In each draw latch of a toolbox a small lever swings through 97 degrees between two fixed lugs, and something must carry it there for the life of the box. Measured from the latch's middle, the lever's cheeks reach 6 mm and the lugs run from 6.3 to 7.5 mm on each side, all pierced 2.7 mm in line; a wire loop moves past outside them, its legs 10.7 mm from the middle. The lever pulls across the axis with up to 530 N when the parts fall tight, the joint is put together with the lever already between the lugs, it must not work loose outdoors, and 60,000 are needed a year.

A solid headed pin, slid in from one side and peened on the other, cannot unscrew or fall out. It is cold headed from C10C, soft enough for the tail to be peened without cracking, and nickel plated.

The shank is 2.5 mm, which leaves 0.2 mm of play in the holes for a free swing. The load is shared by two sections beside the lugs: 530 N / 2 / 4.9 mm² = 54 MPa in shear. Bending asks more of the pin: cheek and lug are both 1.2 mm thick and their middles lie 1.5 mm apart, so each side bends it with 265 N × 1.5 mm = 400 N·mm, which over a section modulus of 1.53 mm³ makes 260 MPa. Cold-drawn C10C yields at about 300 MPa, annealed wire well below that, so mild steel is enough if the pin is headed from drawn wire and not annealed afterwards.

The head is 4 mm across and the peened tail 3.75 mm, both well over the 2.7 mm holes. Each is only 1 mm high, so it ends 8.5 mm from the middle and leaves 2.2 mm to the loop's legs. Before peening, the tail stands 2.25 mm out of the lug, which gives the metal for the second head.

CAD program (FreeCAD, mm):

```python
"""Lever pin. A headed pin along z, its grip centred on the origin; the tail is peened after fitting."""

import FreeCAD as App
import Part
from FreeCAD import Vector

THICK = 1.21
PIN_HEAD, PIN_K, PIN_TAIL = 1.6, 1, 1.5  # a pin's head and peened tail in diameters, and their height
PIN_D = 2.5
LEVER_W = 12
LUG_W = LEVER_W + 2 * THICK + 0.6  # two lugs are turned up out of the middle of the base, and the lever lies between them
peened = True

tail_r, tail_h = (PIN_TAIL * PIN_D / 2, PIN_K) if peened else (PIN_D / 2, PIN_K * PIN_TAIL**2)

grip = Part.makeCylinder(PIN_D / 2, LUG_W, Vector(0, 0, -LUG_W / 2))
head = Part.makeCylinder(PIN_HEAD * PIN_D / 2, PIN_K, Vector(0, 0, LUG_W / 2))
tail = Part.makeCylinder(tail_r, tail_h, Vector(0, 0, -LUG_W / 2 - tail_h))
pin = grip.multiFuse([head, tail]).removeSplitter()

if peened:
    tail_rim = min(pin.Edges, key=lambda e: e.CenterOfMass.z)
    pin = pin.makeFillet(PIN_K / 3, [tail_rim])
head_rim = max(pin.Edges, key=lambda e: e.CenterOfMass.z)
pin = pin.makeFillet(PIN_K / 3, [head_rim])

result = pin
Part.show(result)
```
